This is the foot of a 1.2 kg quadcopter that lands on grass and hard ground. It spreads the load of one leg.

Datum is the foot's vertical axis, at the level underside of the leg. There the leg ends in a pad 2.2 thick: a disc of 16, centred 8.4 outboard of the axis, with a tab 9 wide that reaches 8 inboard. The leg rises inboard from the disc, 28.5° from the vertical. It is of PC-ABS and hollow, and its bore opens through the disc's underside as an oval of 9.3 by 10.6.

A foam ring, 46 outside, 36 inside and 2 thick, goes under the foot, concentric with it. The foam's underside may lie at most 5 below the datum.

One foot may take 100 N straight up, or 25 N sideways. Four feet per aircraft make 40,000 a year.

On soft ground area counts. A disc of 50 presses with 100 / 1,963 = 0.05 MPa. It is a shallow dish, about 1.6 thick, with a rim 6 high that stiffens its edge.

The leg's pad lies flat on the back of the sole and is cemented there, which suits ABS. Sideways load acts on the foot's axis, 8.4 from the disc's centre, so 25 N tries to twist the joint with 210 N mm. A fence 2 high and 1.1 thick follows the pad's outline with 0.1 of play. It takes that twist and sets the foot's direction during cementing.

Underneath, a flat band between radius 17.5 and 23.2 receives the foam ring. The foam ends 4.3 below the leg. The mould parts at the rim, and the core forms the hollow and the fence, so no slide is needed.

CAD program (OpenSCAD, mm):

```openscad
// Foot. Its origin is where the leg's centre line crosses the foot's axis, 15.4 above the brief's datum; z points down to the ground and x outboard.

$fn = 180;

RIB_T = 1.1;
FOOT_D = 50;
SOLE_D = 35;
SOLE_H = 17;
RIM_Z = 17.7;
FOOT_RIM_H = 6;
FOOT_T = 1.6;
// the leg ends in a level shoe, which is cemented flat on the sole inside a keyed fence
SHOE_X = [-8, 8.4];
SHOE_D = 16;
SHOE_TAB_W = 9;
SHOE_T = 2.2;
SHOE_PLAY = 0.1;

r = FOOT_D / 2;
rim = RIM_Z;
back = SOLE_H - FOOT_T;

// points of a clockwise arc of radius rad from a to b, both ends included
function arc(a, b, rad, n = 16) =
    let (
        d = b - a,
        l = norm(d),
        out = [-d[1], d[0]] / l,
        c = (a + b) / 2 - out * sqrt(rad * rad - l * l / 4),
        mid = atan2(out[1], out[0]),
        half = asin(l / 2 / rad)
    )
    [for (i = [0:n]) let (t = mid + half * (1 - 2 * i / n)) c + rad * [cos(t), sin(t)]];

module shoe_outline(more = 0) {
    translate([SHOE_X[1], 0])
        circle(SHOE_D / 2 + more);
    hull()
        for (x = [SHOE_X[0] + SHOE_TAB_W / 2, SHOE_X[1] - SHOE_TAB_W / 2])
            translate([x, 0])
                circle(SHOE_TAB_W / 2 + more);
}

module foot_profile() {
    polygon(concat(
        [
            [0, back],
            [0, SOLE_H + 0.5],
            [0.8, SOLE_H + 0.5],
            [1.2, SOLE_H],
            [SOLE_D / 2 - 0.4, SOLE_H],
            [SOLE_D / 2, rim]
        ],
        arc([r - 1.8, rim], [r - 0.4, rim - 1.6], 1.7),
        [
            [r - 0.35, rim - 2.2],
            [r - 0.05, rim - 2.4]
        ],
        arc([r, rim - FOOT_RIM_H + 1.2], [r - 1.2, rim - FOOT_RIM_H], 1.25),
        [
            [r - FOOT_T, rim - FOOT_RIM_H],
            [r - FOOT_T - 0.2, back + 0.6],
            [SOLE_D / 2, back + 0.6],
            [SOLE_D / 2 - 1, back]
        ]
    ));
}

module foot() {
    rotate_extrude()
        foot_profile();

    // the fence round the leg's shoe
    translate([0, 0, back + 0.8 - SHOE_T - 0.6])
        linear_extrude(height = SHOE_T + 0.6)
            difference() {
                shoe_outline(SHOE_PLAY + RIB_T);
                shoe_outline(SHOE_PLAY);
            }
}

foot();
```
